An encoder sticks out of the back of a servo motor and needs a lid that keeps water out and comes off for service.

Datum: the lid's joint face, z = 0, rearward negative, y up.

- The body in front has a 53 mm bore to centre on, and M3 threads at x ±24.3, y ±26.
- A gasket of 0.5 mm sheet, squeezed to 0.4, lies between.
- The encoder is 37 mm across and reaches z = -15.1. Its cables bend out to radius 24.2 near the joint.
- The body's outline at the joint is 68 high with crowned ends, and 55 to 60 wide. A side band, 75.8 wide and 31 high, crosses it; the lid carries both on.
- At most 45 mm may stand behind the joint.
- Hosing, IP65; case at about 105 °C; knocks in handling.
- 20,000 a year.

A lid that follows a crowned outline and a side band, and stands knocks at 105 °C, suits die-cast A380. Only the sealing face and the centring lip are turned.

The encoder sets the inside. The round cup is 24.8 mm in radius at the mouth, which clears the bent cables, and its floor at z = -16.2 leaves 1.1 mm behind the encoder. The cup's round wall is 2.8 to 3.0 mm thick, and its end 2.5 mm. The hollow side band crosses it and ends in a small round pad at z = -27.1, well inside the 45 mm allowed.

A lip 2.4 mm high and 52.9 mm across centres the lid in the 53 mm bore. The rim is 4.3 mm thick under the screw heads, so that it presses the gasket between the screws too. The four screw holes are cored in the die, 3.4 mm at the narrow end, and need no drilling.

The model, in build123d:

```python
"""Cover."""

import functools
import math
from build123d import *

flange_side = 82
half = flange_side / 2
shoulder = (26, 40)
recess_root = (28.5, 28)  # with shoulder, two points (x, y) on the slanted flank at the front end of the body that the lid closes
band_half = 16.3
stock = 0.4  # left on the castings where they are machined
shield_len = 43
side_draft = 0.75  # die draft
band_rows = [(0, 41, band_half), (21.5, 40, 15.9), (shield_len, 37.9, 15.5)]  # depth, half width, half height
band_slope = 0.18
collar_top, collar_crown = 34, 90
chamber_d = 53
cover_screws = (24.3, 26)
rim_t = 4.3
cup_r, cup_len = 27.3, 18.7
ledge_half = 18.8
band_flat = 25  # half width of the band's flat top
tail_rows = [(0, *band_rows[-1][1:]), (10, 35.8, 15.5), (20.2, 32.8, 15.5)]  # depth, half width, half height
tail_end = (26.3, 28.6, 15)
tail_crown = 190
badge_d, cover_len = 13, 27.1
cover_wall = 2.5
cover_room = [(34.9, 13), (32.7, 12.6), (27.4, 12.2)]  # inside the band at its mouth, middle and floor
cover_floor = -22.6
lip_h = 2.4
m3_clear = 3.4
UP = (Align.CENTER, Align.CENTER, Align.MIN)


def slope(degrees):
    return math.tan(math.radians(degrees))


def four(x, y):
    return [(x, y), (-x, y), (-x, -y), (x, -y)]


def outline(corners):
    """A face through corners (x, y) or (x, y, radius)."""
    with BuildSketch() as face:
        Polygon(*[c[:2] for c in corners], align=None)
        for radius in sorted({c[2] for c in corners if len(c) > 2 and c[2]}):
            wanted = [Vector(*c[:2]) for c in corners if c[2:] == (radius,)]
            fillet([v for v in face.vertices() if any((v.center() - w).length < 1e-5 for w in wanted)], radius)
    return face.sketch


def symmetric(quarter):
    """The corners of a whole outline from those of its first quadrant, which run from +x to +y."""
    upper = [*quarter, *[(-x, *rest) for x, *rest in reversed(quarter)]]
    return [*upper, *[(x, -y, *rest) for x, y, *rest in reversed(upper)]]


def turned(corners):
    """A solid of revolution about z through corners (r, z) or (r, z, radius)."""
    with BuildPart() as solid:
        with BuildSketch(Plane.XZ):
            add(outline(corners))
        revolve(axis=Axis.Z)
    return solid.part


def cast_spigot(d, root, tip):
    """A spigot as cast, from root to tip along z: stock, draft and a fillet at its root."""
    r, inside = d / 2 + stock, root + math.copysign(1, root - tip)
    return turned([(0, inside), (r + 1, inside), (r + 1, root), (r + abs(tip - root) * slope(1.5), root, 0.7), (r, tip), (0, tip)])


def flank(y, depth):
    """Half width of the body's slanted flank at height y, so deep behind the body's front end; the lid's joint is shield_len behind it."""
    lean = (recess_root[0] - shoulder[0]) / (shoulder[1] - recess_root[1])
    return shoulder[0] + lean * (shoulder[1] - y) - depth * slope(side_draft)


@functools.cache
def cover_core():
    """The room inside the cover."""
    top, floor, r = lip_h + stock, cover_wall - cup_len, cup_r - cover_wall
    with BuildPart() as core:
        for z, (wide, high) in zip((top, (top + cover_floor) / 2, cover_floor), cover_room):
            with BuildSketch(Plane.XY.offset(z)):
                RectangleRounded(2 * wide, 2 * high, 2)
        loft()
        fillet(core.faces().sort_by(Axis.Z)[0].edges(), 1.5)
        add(turned([(0, top), (r, top), (r - 0.8, floor, 1.5), (0, floor)]))
    return core.part


def cover_pins():
    """The cored screw holes."""
    with BuildPart() as pins:
        with Locations(*[(x, y, -rim_t) for x, y in four(*cover_screws)]):
            Cone(m3_clear / 2, m3_clear / 2 + 0.25, rim_t + stock, align=UP)
    return pins.part


def band_section(wide, high):
    return outline(symmetric([(wide, high, 1.2), (band_flat, high + band_slope * (wide - band_flat))]))


def cover_rim():
    """The crowned rim, and the ledge that carries its flanks on to the cup's end."""
    with BuildPart() as rim:
        with BuildSketch(Plane.XY.offset(stock)) as face:
            add(outline(symmetric([(flank(y, shield_len), y) for y in (band_half / 2, collar_top + 2)])))
            for way in (1, -1):
                with Locations((0, way * (collar_top - collar_crown))):
                    Circle(collar_crown, mode=Mode.INTERSECT)
            fillet([v for v in face.vertices() if min(abs(v.X), abs(v.Y)) > ledge_half], 1.5)
        extrude(amount=-cup_len - stock, taper=1)
        with BuildSketch(Plane.YZ):
            add(outline([(ledge_half, -rim_t, 1.5), (ledge_half - 0.6, -cover_len), (half, -cover_len), (half, -rim_t)]))
            mirror(about=Plane.YZ)
        extrude(amount=half, both=True, mode=Mode.SUBTRACT)
        fillet([e for e in rim.edges() if e.bounding_box().max.Z < 0.01 - rim_t and abs(e.center().Y) > band_half and (abs(e.center().X) > 1 or abs(e.center().Y) > cup_r)
                and e.center().Z > 0.01 - cup_len], 0.8)
    return rim.part


@functools.cache
def cover_casting():
    with BuildPart() as casting:
        for depth, wide, high in tail_rows:
            with BuildSketch(Plane.XY.offset(-depth if depth else stock)):
                add(band_section(wide, high))
        loft()
        with BuildPart() as tail:
            for depth, wide, high in (tail_rows[-1], tail_end):
                with BuildSketch(Plane.XY.offset(-depth)):
                    add(band_section(wide, high))
            loft()
            with Locations(Location((0, 0, tail_crown - tail_end[0] + 0.05), (90, 0, 0))):
                Cylinder(tail_crown, flange_side, mode=Mode.INTERSECT)
            fillet(tail.faces().sort_by(Axis.Z)[0].edges(), 1)
        add(cover_rim())
        add(turned([(0, -1), (cup_r + 1.4, -1), (cup_r + 1.4, -rim_t), (cup_r, -rim_t, 1.2), (cup_r - 0.4, -cup_len, 1.5), (0, -cup_len)]))
        roots = casting.edges().filter_by_position(Axis.Z, -cup_len - 0.01, -cup_len + 0.01).filter_by_position(Axis.Y, -ledge_half, ledge_half)
        fillet(roots.group_by(SortBy.LENGTH)[-1], 0.8)  # where the band leaves the cup's end
        with Locations((0, 0, -cover_len)):
            Cone(badge_d / 2, badge_d / 2 + 1, 2, align=UP)
        add(cast_spigot(chamber_d, stock, lip_h + stock))
        add(cover_core(), mode=Mode.SUBTRACT)
        add(cover_pins(), mode=Mode.SUBTRACT)
    return casting.part


def lip_profile():
    r = chamber_d / 2 - 0.05
    return [(r - 0.4, lip_h), (r, lip_h - 0.4), (r, 0)]


with BuildPart() as cover:
    add(cover_casting())
    add(turned([(0, lip_h), *lip_profile(), (flange_side, 0), (flange_side, 5), (0, 5)]), mode=Mode.SUBTRACT)

result = cover.part
```
